- Two free-running front wheels of a 70 kg clinic cart share this shaft.
- Datum: the cart's middle, y = 0; everything is symmetrical.
- Supports: two steel plates 9.5 mm thick, with 22.5 mm holes and outer faces at y = ±139. They hang under the cart's base plate, welded to it along their upper edges only.
- Wheels: ball bearings with a 20 mm bore. Their inner rings, with the spacer between them, run from y = 139 to 199 and must be clamped against the plates.
- Each end has a 28 mm washer, 2.5 mm thick, under an M8 × 16 screw.
- Load: up to 350 N on one wheel, at y = 169.
- The shaft does not turn. Floors are mopped around it.
- 150 a year.

Mopped floors ask for stainless steel, and short turning with two tapped ends asks for one that cuts freely: 303. Bright bar of 22.2 mm already fits the plates' 22.5 mm holes, so its middle stays as bought.

Only the ends are turned, to 19.9 mm, which slides into the 20 mm bearings. Each journal starts 0.7 mm inside the plate's outer face, so the bearing ring meets the plate and not the shaft's shoulder. The shaft is 397 mm long, and each end stops 0.5 mm short of the ring, so the washer presses on the ring. Ends only 0.2 mm short would leave the rings loose with plates that stand 0.4 mm too close; these allow 1 mm. The journals are 60.2 mm long against 60 mm of rings, so the screw that is tightened first cannot draw the shoulder against a ring.

The clamp also needs a spacer. With nothing between the plates, the screws would draw them together until the washers landed on the shaft. A stainless tube of 28 × 2.5 mm, 259 mm long, is therefore asked of the frame's designer. It goes round the shaft between the plates, which are welded up against it.

M8 threads 17 mm deep take the 13.5 mm of screw that passes the washer. They end well outside the most loaded section. There, at the plate, the wheel's lever is 30 mm: 350 × 30 / 774 mm³ = 14 MPa.

The model, in CadQuery, is of the shaft alone; the tube is a piece for the frame, which does not have it yet. Until it does, the clamp is not sure.

```python
"""Axle. It lies along z, which is the cart's y; z = 0 is the cart's middle."""

import math
import cadquery as cq

FIT = 0.1  # play of the ends in their bearings, on the diameter
WHEEL_HUB = 60
AXLE_D = 20
AXLE_BAR = 22.225
WHEEL_Y = 139
PITCH = 1.25

# A tapped hole; a blind one is drilled three pitches deeper than its thread.
TAP_D = 8
TAP_DEPTH = 17
DRILL_D = 6.8
DRILL_DEPTH = TAP_DEPTH + 3 * PITCH
DRILL_POINT = DRILL_D / 2 / math.tan(math.radians(59))

AXLE_HALF = WHEEL_Y + WHEEL_HUB - 0.5  # short of the rings, so that the washers press on them

end = [
    (0, AXLE_HALF),
    ((AXLE_D - FIT) / 2 - 1, AXLE_HALF),
    ((AXLE_D - FIT) / 2, AXLE_HALF - 1),
    ((AXLE_D - FIT) / 2, WHEEL_Y - 0.7),
    (AXLE_BAR / 2, WHEEL_Y - 1.7),
]
axle = (
    cq.Workplane("XZ")
    .polyline(end + [(r, -z) for r, z in reversed(end)])
    .close()
    .revolve(360, (0, 0), (0, 1))
)

bore = (
    cq.Workplane("XZ")
    .polyline([
        (0, AXLE_HALF + 0.5),
        (TAP_D / 2, AXLE_HALF + 0.5),
        (TAP_D / 2, AXLE_HALF - TAP_DEPTH),
        (DRILL_D / 2, AXLE_HALF - TAP_DEPTH),
        (DRILL_D / 2, AXLE_HALF - DRILL_DEPTH),
        (0, AXLE_HALF - DRILL_DEPTH - DRILL_POINT),
    ])
    .close()
    .revolve(360, (0, 0), (0, 1))
)

result = axle.cut(bore).cut(bore.mirror("XY"))
```
